- What it does: covers the open top of a gear case, keeping dust out and oil drips in.
- The case's rim is level, 480 mm wide and 165 mm from back to front. Its two side walls are 15 mm thick.
- Datum: the rim's rear edge, on the centreline. One M5 thread, 11 mm deep, stands in each side wall, 232.5 mm from the centreline and 80 mm forward.
- There is 22 mm of free height above the rim, under an outer cover.
- The case rides on a carriage that brakes at 8 m/s². There is no pressure inside.
- It comes off only for gear inspection.
- Quantity: 120 a year.

With no pressure and only its own weight to hold, the lid can be a plain sheet: 2 mm DC01, laser-cut and powder coated.

It is 486 x 165 mm. The width passes each side wall by 3 mm, while front and back finish flush with the case. The weight is 0.486 x 0.165 x 2 x 7.85 = 1.3 kg, so braking pulls on it with about 10 N. Two M5 screws in 5.5 mm holes are ample for that, and make inspection quick.

The sheet and two low screw heads stay well inside the 22 mm of height. Corners are rounded to 4 mm.

CAD program (build123d, mm):

```python
"""Case top. The rim's rear edge lies at y = -215, and y points forward."""

from build123d import *

SKIN = 2  # sheet of the covers
GRIND = 0.4  # taken off a ground face
PLATE = 20
GROUND = PLATE - GRIND
CASE_W, CASE_WALL = 480, 15
CASE_Z = (-200, -50 - GROUND)
TOP_SCREWS = [(s * (CASE_W - CASE_WALL) / 2, -135) for s in (-1, 1)]
CLEAR = {3: 3.4, 4: 4.5, 5: 5.5, 6: 6.6, 8: 9, 10: 11, 12: 13.5, 16: 17.5}
CENTRE = [(0, 0)]
CUT = Mode.SUBTRACT


def both(half):
    return -half, half


def drum(d, span, at=CENTRE, plane=Plane.XY, mode=Mode.ADD):
    """Cylinders at the points of a plane, between two levels along its normal."""
    with Locations(*[plane.location * Pos(u, v, sum(span) / 2) for u, v in at]):
        Cylinder(d / 2, abs(span[1] - span[0]), mode=mode)


def holes(at, d, span, plane=Plane.XY):
    drum(d, span, at, plane, CUT)


def prism(corners, span, plane=Plane.XY, r=0, mode=Mode.ADD):
    """A polygon of a plane, its corners rounded by r, between two levels."""
    with BuildSketch(plane.offset(span[0])) as outline:
        Polygon(*corners, align=None)
        if r:
            fillet(outline.vertices(), r)
    extrude(outline.sketch, span[1] - span[0], dir=plane.z_dir, mode=mode)


def panel(us, vs, span, plane=Plane.XY, r=0, mode=Mode.ADD):
    prism([(us[0], vs[0]), (us[1], vs[0]), (us[1], vs[1]), (us[0], vs[1])], span, plane, r, mode)


with BuildPart() as part:
    panel(both(CASE_W / 2 + 3), (CASE_Z[0] - CASE_WALL, CASE_Z[1] + GROUND), (0, SKIN), r=4)
    holes(TOP_SCREWS, CLEAR[5], (0, SKIN))

result = part.part
```
